A double-acting piston, 69.6 mm across with two O-rings and a wear ring, runs 25 mm at 250 mm/s inside this cylinder barrel, greased once and fed with unoiled air at up to 5.5 bar. Two end caps clamp it: their seats are 88.8 mm apart, and from each seat a 69.92 mm spigot enters 6.8 mm, carrying a 2.5 mm O-ring in a groove with a 66 mm root. Four tie bolts round the outside press the caps together with 41 kN in all, a mounting plate lies 40 mm from the axis, and 1,000 barrels are needed each year.

The bore has to carry sliding seals for life, so its surface matters more than its strength. Drawn 6061-T6 tube is fine-bored to 70 mm, faced to 88.8 mm, hard anodised and polished inside.

The outside is 75 mm, which clears the mounting plate by 2.5 mm. Air loads the 2.5 mm wall with only 7.7 MPa (0.55 × 35/2.5). The clamping is the real load: outside its lead-in each end face keeps 424 mm², so 41 kN presses it with 97 MPa, well within 6061-T6.

Both ends open out over 1.4 mm at 25° to 71.3 mm, so that the O-rings are squeezed in gradually and not cut on an edge. The two ends are alike, so the tube cannot be fitted the wrong way round.

The part in build123d (millimetres):

```python
"""Tube."""

from math import radians, tan
from build123d import *

STROKE = 25
BORE, TUBE_D = 70, 75
CYLINDER_L = 103.2 + STROKE
CAP_T = 19.7
TUBE_L = CYLINDER_L - 2 * CAP_T
LEAD_L, LEAD_ANGLE = 1.4, 25  # lead-in for O-rings
LEAD = LEAD_L * tan(radians(LEAD_ANGLE))


def half_section(points):
    """The outline of a turned piece from corners (diameter, z) or (diameter, z, fillet), to revolve about z."""
    with BuildSketch(Plane.XZ) as outline:
        Polygon(*[(d / 2, z) for d, z, *_ in points], align=None)
        for d, z, radius in [point for point in points if len(point) > 2]:
            fillet(outline.vertices().sort_by_distance((d / 2, z))[0], radius)
    return outline.sketch


mouth = BORE + 2 * LEAD
with BuildPart() as tube:
    revolve(half_section([(mouth, 0), (TUBE_D, 0), (TUBE_D, TUBE_L), (mouth, TUBE_L), (BORE, TUBE_L - LEAD_L), (BORE, LEAD_L)]), Axis.Z)

result = tube.part
```
